Twenty small work nests, each 38 x 51 mm, ride on the right-hand table of a screwdriving machine, and this part carries them as one exchangeable unit. The table offers M4 threads at ±26 mm along and ±67.5 mm across its centre, and two dowels standing 6 mm high: 4 mm at 67.5 outboard, 3 mm at 67.5 inboard. A screw presenter stands 86 mm inboard of the centre, and the bit reaches 107 mm outboard. Each nest is held by an M4 screw from above and a 3.05 mm pin, 11 mm left of and 20 mm in front of that screw; the work's own screw is 11 mm to the right. The work weighs up to 8 kg and accelerates at 3 m/s². Annual quantity: 300.

Mass matters because the table must accelerate it. A plate of 188 x 305 x 12 mm weighs about 0.9 kg in phenolic laminate and twice that in aluminium, and laminate takes M4 threads through its 12 mm. It is drilled and milled flat from sheet.

Centred on the table, it would hit the presenter: half its width is 94 mm and only 86 mm are free. So it sits 21 mm outboard, which leaves 13 mm.

Four columns at 45.5 mm and five rows at 58 mm leave about 7 mm between nests. The outermost work screw comes 100 mm outboard, within the bit's reach. The four mounting screws fall between and beside the nests, in counterbores 5 mm deep, so the loaded plate lifts off whole.

The dowel holes are 4.1 and 3.1 mm, 7 mm deep from below. Unequal sizes stop the plate from seating the wrong way round. Blind 3.1 mm holes take the nests' pins.

The part in CadQuery (millimetres):

```python
"""Right fixture plate. x runs outboard from the plate's middle, y to the rear from its front edge, z up from its underside.

The table's centre lies at x = -21, y = 168; the Y_POST lists are measured from there, first to the rear, then to the left.
"""

import cadquery as cq

CLEARANCE = {3: 3.4, 4: 4.5, 5: 5.5, 6: 6.6}
COUNTERBORE = {3: 6, 4: 8, 5: 10}
DOWEL_D, SMALL_DOWEL_D, DOWEL_L = 4, 3, 12
Y_POST_HOLE_V = 67.5  # between and beside the nests, so that a fixture lifts off whole
Y_POST_SCREWS = [(u, side * Y_POST_HOLE_V) for u in (-26, 26) for side in (-1, 1)]
Y_POST_DOWELS = {-1: {DOWEL_D: (-10, Y_POST_HOLE_V), SMALL_DOWEL_D: (10, -Y_POST_HOLE_V)}, 1: {DOWEL_D: (0, -Y_POST_HOLE_V), SMALL_DOWEL_D: (0, Y_POST_HOLE_V)}}
FIXTURE, FIXTURE_OUT, FIXTURE_AHEAD = (188, 305, 12), 21, 168
NESTS = [((column - 1.5) * 45.5, 38 + 58 * row) for row in range(5) for column in range(4)]
NEST_DOWEL = (-11, -20)


def on_fixture(side, spots):
    return [(-v - side * FIXTURE_OUT, FIXTURE_AHEAD + u) for u, v in spots]


side = 1

width, length, thick = FIXTURE
plate = (
    cq.Workplane("XY")
    .box(width, length, thick, centered=(True, False, False))
    .edges("|Z")
    .fillet(4)
    .faces(">Z")
    .workplane(origin=(0, 0, thick))
    .pushPoints(on_fixture(side, Y_POST_SCREWS))
    .cboreHole(CLEARANCE[4], COUNTERBORE[4], 5)
    .pushPoints(NESTS)
    .hole(4)
    .pushPoints([(x + NEST_DOWEL[0], y + NEST_DOWEL[1]) for x, y in NESTS])
    .hole(3.1, 6)
    .pushPoints([(x, y) for x in (-88, -80, 80, 88) for y in (6, length - 6)])
    .hole(3)
)
for d, at in Y_POST_DOWELS[side].items():
    dowel_hole = cq.Workplane("XY").pushPoints(on_fixture(side, [at])).circle((d + 0.1) / 2).extrude(DOWEL_L / 2 + 1)
    plate = plate.cut(dowel_hole)

result = plate
```
